- Holds cables and brake lines under a buggy's floor, above the battery.
- Datum: the flat underside of a 45 mm wide steel cross member, at the vehicle's middle; y to the right.
- The lines run fore and aft against that face. Centres and diameters in mm: y -50 and -31, 10; y -9 and 16, 16; y 36 and 51, 6.
- The member has M6 threads at y ±70.
- Screw heads on the battery's lid are 37 mm below the face.
- The 16 mm cables carry 370 V and up to 350 A; the 6 mm lines are steel-braided hoses.
- Vibration, water and mud; nothing may chafe or slide.
- Fifteen a year, with no mould.

A comb with open slots lets the lines be laid first and clamped afterwards, all at once. Each slot is 0.3 mm shallower than its line, so the member's face nips every line lightly. At least 9 mm of plastic separates neighbouring lines.

Acetal insulates, takes up little water and does not chafe the sheaths. The profile is milled from 20 mm plate with a 5 mm cutter, which passes the 6 mm slots and suits fifteen a year. Acetal this thick is not for the laser: the cut would taper and melt, and the plastic burns and gives off formaldehyde.

The clamp is 164 mm long and 25 mm high. That leaves 9.3 mm under the largest slots and 12 mm down to the battery's screws, enough for a washer and a low screw head. The two fixing holes are 10.2 mm, drilled through the height to take steel spacer sleeves. The sleeves carry the screws' force, so the plastic cannot creep and let them loosen.

The model, in build123d:

```python
"""Loom clamp. u runs to the right, v down; each slot nips its cable."""

import math
from build123d import *

X = Vector(1, 0, 0)
Y = Vector(0, 1, 0)
LEFT, RIGHT = -1, 1
SIDES = {LEFT: "left", RIGHT: "right"}
CUT = Mode.SUBTRACT
CLAMP_Y, CLAMP_T, CLAMP_H, CLAMP_HOLE, CLAMP_GRIP = 70, 20, 25, 10.2, 0.3  # combs that hold the loom under the floor, above the battery
LANES = {"nose minus": (-50, 10), "nose plus": (-31, 10), "plus": (-9, 16), "minus": (16, 16), "left brake": (36, 6), "right brake": (51, 6)}  # y and diameter


def rounded_path(points, radii, closed):
    """Lines through the points, with a tangent arc at each corner that has a radius."""
    corners = []
    for k, (p, r) in enumerate(zip(points, radii)):
        if not r:
            corners.append((p, None, p))
            continue
        a, b = (points[k - 1] - p).normalized(), (points[(k + 1) % len(points)] - p).normalized()
        half = math.radians(a.get_angle(b)) / 2
        corners.append((p + a * (r / math.tan(half)), p + (a + b).normalized() * (r / math.sin(half) - r), p + b * (r / math.tan(half))))
    edges = []
    for k, (start, middle, end) in enumerate(corners):
        if middle is not None:
            edges.append(Edge.make_three_point_arc(start, middle, end))
        onward = corners[(k + 1) % len(corners)][0]
        if (closed or k + 1 < len(corners)) and (onward - end).length > 1e-6:
            edges.append(Edge.make_line(end, onward))
    return Wire(edges)


def outline(corners):
    """A sketch through corners (u, v) or (u, v, radius)."""
    return Face(rounded_path([Vector(*c[:2]) for c in corners], [c[2] if len(c) > 2 else 0 for c in corners], True))


def oblong(u0, u1, v0, v1, r=0):
    return [(u0, v0, r), (u1, v0, r), (u1, v1, r), (u0, v1, r)]


def prism(corners, start, end, on=Plane.XY, mode=Mode.ADD):
    """Extrudes an outline from start to end along the plane's normal."""
    extrude(on.offset(start) * outline(corners), end - start, dir=on.z_dir, mode=mode)


def block(x0, x1, y0, y1, z0, z1, r=0, mode=Mode.ADD):
    prism(oblong(x0, x1, y0, y1, r), z0, z1, mode=mode)


def bosses(centres, d, start, end, on=Plane.XY, mode=Mode.ADD):
    """Round bosses from start to end along the plane's normal."""
    with Locations(*[on.location * Pos(u, v, (start + end) / 2) for u, v in centres]):
        Cylinder(d / 2, abs(end - start), mode=mode)


def holes(centres, d, start, end, on=Plane.XY):
    bosses(centres, d, start, end, on, CUT)


ALONG_Y = Plane(origin=(0, 0, 0), x_dir=X, z_dir=Y)  # u is x, v is -z

with BuildPart() as part:
    prism([(-CLAMP_Y - 12, 0), (CLAMP_Y + 12, 0), (CLAMP_Y + 12, CLAMP_H, 5), (-CLAMP_Y - 12, CLAMP_H, 5)], 0, CLAMP_T)
    for y, d in LANES.values():
        block(y - d / 2, y + d / 2, 0, d / 2 - CLAMP_GRIP, 0, CLAMP_T, mode=CUT)
        holes([(y, d / 2 - CLAMP_GRIP)], d, 0, CLAMP_T)
    holes([(side * CLAMP_Y, -CLAMP_T / 2) for side in SIDES], CLAMP_HOLE, 0, CLAMP_H, ALONG_Y)

result = part.part
```
